A rover's open wheel is driven near its rim, because a propeller fills its middle. This part is the large gear on the wheel's inboard side. It runs dry and uncovered. Eight are needed a year.

- Pinion: brass, module 1, 17 teeth, 20° pressure angle. Its teeth cover the range from 1.5 to 7 mm inboard of the wheel's face, against which this part lies.
- Shaft centres are set 127.7 mm apart. Warmth and run-out need about 0.2 mm of that as play.
- The tread's radius is 125 mm. Nothing may reach the ground before it.
- The propeller's air needs a clear bore of 210 mm.
- Six 2.9 mm screws hold the part, at a radius of 111 mm, every 60°.
- Three 3 mm dowels on the same radius, 4° past every second screw, set its centre.
- Tooth load: up to 40 N.

Taking the 0.2 mm of play off the centre distance leaves 127.5 mm, which with 17 pinion teeth at module 1 gives 238 teeth and a ratio of 14:1. The tips then run at a radius of 120 mm, 5 mm inside the tread.

Acetal runs dry on brass, and it is light. The gear is 6 mm thick, so 4.5 mm of the pinion's face is in mesh. At 40 N a tooth root sees about 40 / (4.5 × 1 × 0.47) = 19 MPa, which acetal bears.

Teeth must be true to the dowels, since these centre the gear on the wheel. The blank is routed with its dowel holes reamed, then hobbed on those same holes. They are 2.97 mm, so the pins press in.

Between the 210 mm bore and the tooth roots there is a band of nearly 13 mm. Eighteen curved slots lighten it by about a quarter and leave 4 mm of solid rim under the teeth.

CAD program (CadQuery, mm):

```python
"""Ring gear. z = 0 is its inboard face; the face at z = 6 lies against the wheel."""

import math
import cadquery as cq

CLEAR = 3.2
MODULE = 1
RING_TEETH = 238
BACKLASH = 0.1
DOWEL_D = 3
DOWEL_SEAT = DOWEL_D - 0.03  # in plastics
BORE_R = 105
RING_POST_R = 111
RING_SLOT_W, RING_SLOT_ARC, RING_SLOT_STEP = 5.5, 10.5, 16.5
GEAR_T = 6
GEAR_DOWEL_TURN = 4


def polar(radius, angle):
    return radius * math.cos(math.radians(angle)), radius * math.sin(math.radians(angle))


def circle_of(radius, count, start=0):
    return [polar(radius, start + 360 * k / count) for k in range(count)]


RING_POSTS = circle_of(RING_POST_R, 6)
GEAR_DOWELS = circle_of(RING_POST_R, 3, 60 + GEAR_DOWEL_TURN)


def gear_outline(teeth):
    """Involute teeth of 20 degrees, one of them on the x axis."""
    pitch, pressure = MODULE * teeth / 2, math.radians(20)
    base, root, tip = pitch * math.cos(pressure), pitch - 1.25 * MODULE, pitch + MODULE

    def half(r):
        angle = math.acos(base / r)
        return math.degrees((math.pi * MODULE / 2 - BACKLASH) / (2 * pitch) + math.tan(pressure) - pressure - math.tan(angle) + angle)

    def arc(*points):
        return cq.Edge.makeThreePointArc(*[cq.Vector(*polar(r, angle)) for r, angle in points])

    middle, step, edges = (root + tip) / 2, 360 / teeth, []
    for k in range(teeth):
        at = k * step
        edges += [
            arc((root, at - half(root)), (middle, at - half(middle)), (tip, at - half(tip))),
            arc((tip, at - half(tip)), (tip, at), (tip, at + half(tip))),
            arc((tip, at + half(tip)), (middle, at + half(middle)), (root, at + half(root))),
            arc((root, at + half(root)), (root, at + step / 2), (root, at + step - half(root))),
        ]
    return cq.Wire.assembleEdges(edges)


def arc_slot(sketch, radius, middle, arc, width):
    inner, outer = radius - width / 2, radius + width / 2
    start, end = middle - arc / 2, middle + arc / 2

    def cap(angle, side):
        (x, y), (dx, dy) = polar(radius, angle), polar(width / 2, angle + side * 90)
        return x + dx, y + dy

    return (
        sketch.moveTo(*polar(outer, start))
        .threePointArc(polar(outer, middle), polar(outer, end))
        .threePointArc(cap(end, 1), polar(inner, end))
        .threePointArc(polar(inner, middle), polar(inner, start))
        .threePointArc(cap(start, -1), polar(outer, start))
        .close()
    )


def ring_slots(sketch):
    """Three curved slots between each two screws."""
    for k in range(6):
        for step in (-1, 0, 1):
            sketch = arc_slot(sketch, RING_POST_R, 60 * k + 30 + step * RING_SLOT_STEP, RING_SLOT_ARC, RING_SLOT_W)
    return sketch


def gear_web():
    """The bore, slots, dowel holes and screw holes of the ring gear."""
    sketch = (
        cq.Workplane("XY")
        .circle(BORE_R)
        .pushPoints(GEAR_DOWELS)
        .circle(DOWEL_SEAT / 2)
        .pushPoints(RING_POSTS)
        .circle(CLEAR / 2)
    )
    return ring_slots(sketch).extrude(GEAR_T)


gear = cq.Workplane("XY").add(gear_outline(RING_TEETH)).toPending().extrude(GEAR_T)

result = gear.cut(gear_web())
```
